This part carries a robot arm's vertical axis and its worm drive. Positions in mm are (forward, left, up) from where the axis meets the deck.

- Deck's front face is 30 forward. Its flat top ends 8 forward right of the camera's notch, in a 22 mm radius, and 14 back left of it, in a 44 mm radius. M6 threads: (-45, 21), (-45, 53), (-9, 53), (-9, 85). Dowels, 5 mm: (-27, 47), (-9, 115). M4 thread in the deck's front face: 10 left, 24 down.
- A camera fills a notch 19 to 131 left, from 1 forward, up to 16 below the deck.
- Lower bearing 42 x 9, underside 13 up. Worm wheel 43 across, 29 up. Collar with 46 mm spigot, 45 up, four M3 screws on radius 31.5.
- Worm axis: fore-and-aft, 26 right, 29 up. Bearings 16 x 5 from 16 forward, 19 x 5 ending 23 back. Motor mount M24 x 1 and its tube meet the foot 35 back.
- Encoder reader: from the front, seat 27 forward, M3 screws 14 each side, 18 up. It reads a ring on the shaft, 32 across, 9 up. A cover 2 thick closes the front: four M3 screws, 26.5 each side, 5 and 36 up.
- Cable gland M8 x 1: rear, 8 up.
- Tilting load 70 N m; rain; 40 yearly.

Wheel and worm must keep their 26 mm centre distance, so one 6061 block holds both. It is milled from four sides, with one thread from a fifth.

From the top, one 46 mm bore, 23 mm deep, takes the collar's spigot and houses the wheel. The lower bearing's seat follows in the same line. From the rear, both worm bearings and the mount's thread are bored on one axis, so the drive screws in as a unit.

The arm's 70 N m forward tips the foot about the front end of the deck's flat, 8 mm forward of the axis. The two rear screws lie 53 mm behind it and take 70/0.053/2 = 660 N each, which M6 carries easily.

A bridge reaches left over the camera to the far screw and dowel. The first dowel has a reamed hole. The second has a slot that points at the first, so it fixes only the angle and tolerates error in spacing. A pocket in the front face takes the encoder reader, with a window through to the shaft.

CAD program (CadQuery, mm):

```python
"""Arm foot. X points forward, Y left and Z up; the point where the axis meets the deck is at (215, -75, 155)."""

import math
import cadquery as cq

X, Y, Z = cq.Vector(1, 0, 0), cq.Vector(0, 1, 0), cq.Vector(0, 0, 1)


def ring(radius, angles):
    """Points on a bolt circle about Z."""
    return [(radius * math.cos(math.radians(a)), radius * math.sin(math.radians(a))) for a in angles]


FIT = 0.02
PRESS = 0.015
PITCH = {2: 0.4, 2.5: 0.45, 3: 0.5, 4: 0.7, 5: 0.8, 6: 1}
CLEAR = {2: 2.4, 2.5: 2.9, 3: 3.4, 4: 4.5, 5: 5.5, 6: 6.6}
EDGE_BREAK = 0.3  # on the mouth of the dowel slot; the block's other square edges, drawn sharp, are broken as much
GLAND_M = 8
AXLE_X = 200
HULL_TOP = 155
NOSE_R = 45
WORM_M, WORM_D, WORM_TEETH = 1, 12, 40
WORM_TIP, WORM_TIP_AT = (5, 16, 5), 16
WORM_NECK, WORM_MOUNT_AT = (10, 19, 5), 23
MOUNT_PITCH = 1
MOUNT_NOSE = 3
MOUNT_LOCK = 6

YAW_X, YAW_Y, YAW_MESH = 215, -75, 184
YAW_BEARING = (25, 42, 9)
FOOT_REAR = 180
FOOT_FRONT = 254
FOOT_TOP = 200
FOOT_SCREWS = [(170, -54, 165), (170, -22, 165), (206, -22, 165), (206, 10, 165)]
FOOT_DOWELS = [(188, -28, HULL_TOP), (206, 40, HULL_TOP)]
DOWEL_SLOT_TRAVEL, DOWEL_SLOT_W, DOWEL_DEPTH = 2, 5 + FIT, 5.5
FOOT_GLAND, APRON_SCREW = (FOOT_REAR, YAW_Y, 163), (FOOT_FRONT, -65, 131)
COLLAR_SCREWS = ring(31.5, range(0, 360, 90))
FOOT_COVER_SCREWS = [(FOOT_FRONT, YAW_Y + s * 26.5, z) for s in (-1, 1) for z in (160, 191)]
WIRE_ROOM_D = 36
WIRE_ROOM_Z = 157.5
YAW_READER_X, YAW_READER_SILL = 242, 158.5
YAW_READER_SCREWS = [(YAW_READER_X, YAW_Y + s * 14, 173) for s in (-1, 1)]
MOUNT_D = 24


def level(z):
    return cq.Workplane("XY", origin=(0, 0, z))


def across(x):
    return cq.Workplane("YZ", origin=(x, 0, 0))


def figure(base, depth, *points):
    """A prism through corners (u, v), or (u, v, radius) where they are rounded."""
    solid = base.polyline([p[:2] for p in points]).close().extrude(depth)
    for u, v, radius in (p for p in points if len(p) > 2):
        corner = base.plane.toWorldCoords((u, v, depth / 2)).toTuple()
        solid = solid.edges(cq.selectors.NearestToPointSelector(corner)).fillet(radius)
    return solid


def panel(base, depth, u0, u1, v0, v1, radius):
    """A rectangular block with rounded corners."""
    block = base.center((u0 + u1) / 2, (v0 + v1) / 2).rect(u1 - u0, v1 - v0).extrude(depth)
    return block.edges(cq.selectors.ParallelDirSelector(base.plane.zDir)).fillet(radius)


def sunk(points, out, outline):
    """Tools for a hole of the given outline (radius, height) at each point, with the height along out."""
    outline = [(0, outline[0][1]), *outline] + ([(0, outline[-1][1])] if outline[-1][0] else [])
    tool = cq.Workplane("XZ").polyline(outline).close().revolve(360, (0, 0, 0), (0, 1, 0)).solids().val()
    return cq.Compound.makeCompound([tool.moved(cq.Plane(origin=p, normal=out).location) for p in points])


def drilled(points, out, d, depth, seat=None):
    """Through holes; seat is a counterbore (diameter, height) above the point."""
    mouth = [(seat[0] / 2, seat[1]), (seat[0] / 2, 0)] if seat else []
    return sunk(points, out, mouth + [(d / 2, 0), (d / 2, -depth)])


def reamed(points, out, d, depth):
    """Blind reamed holes with a broken mouth."""
    end = [(d / 2 - 0.1, -depth), (d / 2 - 0.1, -depth - 1), (0, -depth - 1 - 0.3 * (d - 0.2))]
    return sunk(points, out, [(d / 2 + 0.3, 0), (d / 2, -0.3), (d / 2, -depth)] + end)


def tapped(points, out, m, depth, blind=True):
    """Threads at their major diameter; a blind one is drilled three pitches deeper."""
    outline = [(m / 2, 0), (m / 2, -depth)]
    if blind:
        core, low = (m - PITCH[m]) / 2, -depth - 3 * PITCH[m]
        outline += [(core, -depth), (core, low), (0, low - 0.6 * core)]
    return sunk(points, out, outline)


def bored(point, out, d, depth, lead=0.4):
    """A seat with a flat shoulder and a lead-in: H7, or N7 where d is drawn under size for a pressed bearing."""
    mouth = [(d / 2 + lead, 0), (d / 2, -lead)] if lead else [(d / 2, 0)]
    return sunk([point], out, mouth + [(d / 2, -depth)])


def mount_thread(point, out, d, depth):
    """A flat-bottomed fine thread for a motor mount."""
    core, length = d - MOUNT_PITCH, depth - MOUNT_NOSE + 0.4
    return sunk([point], out, [(d / 2, 0), (d / 2, -length), (core / 2, -length), (core / 2, -depth)])


def worm_seats(body, mesh, out):
    """The neck bearing's seat, the room for the thread, whose cone leads the tip bearing in, and that bearing's seat, in one line."""
    depth = WORM_NECK[2] + 0.3  # an angular contact bearing has room to be set
    neck_at, tip_end = WORM_MOUNT_AT - depth, WORM_TIP_AT + WORM_TIP[2]
    room, length = WORM_TIP[1] + 1, neck_at + WORM_TIP_AT - 0.3
    relief = WORM_TIP[1] - 2  # for the claws of a puller
    return (
        body.cut(bored(mesh + out * WORM_MOUNT_AT, out, WORM_NECK[1], depth, lead=0.3))
        .cut(sunk([mesh + out * neck_at], out, [(room / 2, 0), (room / 2, -length), (room / 2 - 1, -length - 0.6)]))
        .cut(bored(mesh - out * WORM_TIP_AT, out, WORM_TIP[1] - 0.01, WORM_TIP[2], lead=0))
        .cut(bored(mesh - out * tip_end, out, relief, 1, lead=0))
    )


low = HULL_TOP
axis = cq.Vector(YAW_X, YAW_Y - (WORM_D + WORM_M * WORM_TEETH) / 2, YAW_MESH)

foot = figure(level(low), FOOT_TOP - low, (FOOT_REAR, -117, 4), (244, -117), (FOOT_FRONT, -107), (FOOT_FRONT, -38), (FOOT_REAR, -38))
foot = foot.faces(">Z").edges().chamfer(1.5)
length = FOOT_FRONT - FOOT_REAR
case = figure(across(FOOT_REAR), length, (-117, low), (-90, low), (-90, FOOT_TOP), (-117, FOOT_TOP, 8))  # rounded over the worm
corner = figure(across(FOOT_REAR), length, (-118, YAW_MESH), (-100, YAW_MESH), (-100, FOOT_TOP + 1), (-118, FOOT_TOP + 1))
foot = foot.cut(corner.cut(case))

# bridge over the driving camera, and the apron on each side of it
foot = (
    foot.union(figure(across(196), FOOT_FRONT - 196, (-40, low), (92, low), (92, low + 4), (22, 183, 12), (-40, 183)))
    .union(panel(level(low), 10, 162, 210, -62, -14, 7))
    .union(figure(level(low), 183 - low, (190, -42), (200, -42), (200, -32), (196, -32), (196, -38, 3.2), (190, -38)))
    .union(figure(across(FOOT_FRONT), AXLE_X + NOSE_R - FOOT_FRONT, (-92, low), (-76, 126, 3), (-58, 126, 3), (-58, 144), (-46, low)))
    .union(figure(across(FOOT_FRONT), -8, (36, low), (80, 133, 3), (92, 137, 3), (92, low)))
    .cut(panel(level(183), -2, 222, 246, -30, 10, 6))
    .cut(drilled([APRON_SCREW], X, CLEAR[4], FOOT_FRONT - AXLE_X - NOSE_R))
    .cut(panel(level(low), 22, 214, 250, -44, 28, 6))
    .cut(panel(level(low), 10, 184, 243, -109, -95, 6))
)

# wheel chamber, lower bearing and wire room
foot = (
    foot.cut(bored((YAW_X, YAW_Y, FOOT_TOP), Z, 46, 23))
    .cut(bored((YAW_X, YAW_Y, FOOT_TOP - 23), Z, YAW_BEARING[1] - PRESS, YAW_BEARING[2]))
    .cut(level(WIRE_ROOM_Z).center(YAW_X, YAW_Y).circle(WIRE_ROOM_D / 2).extrude(YAW_MESH - WIRE_ROOM_Z))
)

# the encoder's room behind the cover, and its window to the ring
foot = (
    foot.cut(panel(across(FOOT_FRONT), YAW_READER_X - FOOT_FRONT, YAW_Y - 21, YAW_Y + 21, YAW_READER_SILL, 183, 5.5))
    .cut(panel(across(FOOT_FRONT), YAW_X + 13 - FOOT_FRONT, YAW_Y - 11, YAW_Y + 11, YAW_READER_SILL, 167, 3.2))
    .cut(tapped(YAW_READER_SCREWS, X, 3, 5.5))
    .cut(tapped(FOOT_COVER_SCREWS, X, 3, 6.5))
    .cut(mount_thread(axis - X * (YAW_X - FOOT_REAR), X * -1, MOUNT_D, YAW_X - FOOT_REAR - WORM_MOUNT_AT))
)
foot = worm_seats(foot, axis, X * -1)
foot = (
    foot.cut(tapped([(YAW_X - WORM_MOUNT_AT - MOUNT_LOCK, -117, YAW_MESH)], Y * -1, 3, 5, blind=False))
    .cut(tapped([FOOT_GLAND], X * -1, GLAND_M, 19, blind=False))
    .cut(tapped([(YAW_X + x, YAW_Y + y, FOOT_TOP) for x, y in COLLAR_SCREWS], Z, 3, 5))
    .cut(drilled(FOOT_SCREWS[:2], Z, CLEAR[6], 10))
    .cut(drilled(FOOT_SCREWS[2:], Z, CLEAR[6], 10, seat=(11, 18)))
)

# the first dowel places the foot; the second only clocks it, in a slot that points at the first
placing, clocking = (cq.Vector(*p) for p in FOOT_DOWELS)
slot = (
    cq.Workplane(cq.Plane(origin=clocking, xDir=clocking - placing, normal=Z))
    .slot2D(DOWEL_SLOT_TRAVEL + DOWEL_SLOT_W, DOWEL_SLOT_W)
    .extrude(DOWEL_DEPTH)
)
mouth = cq.selectors.BoxSelector((clocking - cq.Vector(5, 5, 0.1)).toTuple(), (clocking + cq.Vector(5, 5, 0.1)).toTuple())
foot = foot.cut(reamed([placing], Z * -1, 5, DOWEL_DEPTH)).cut(slot).edges(mouth).chamfer(EDGE_BREAK)

result = foot
```
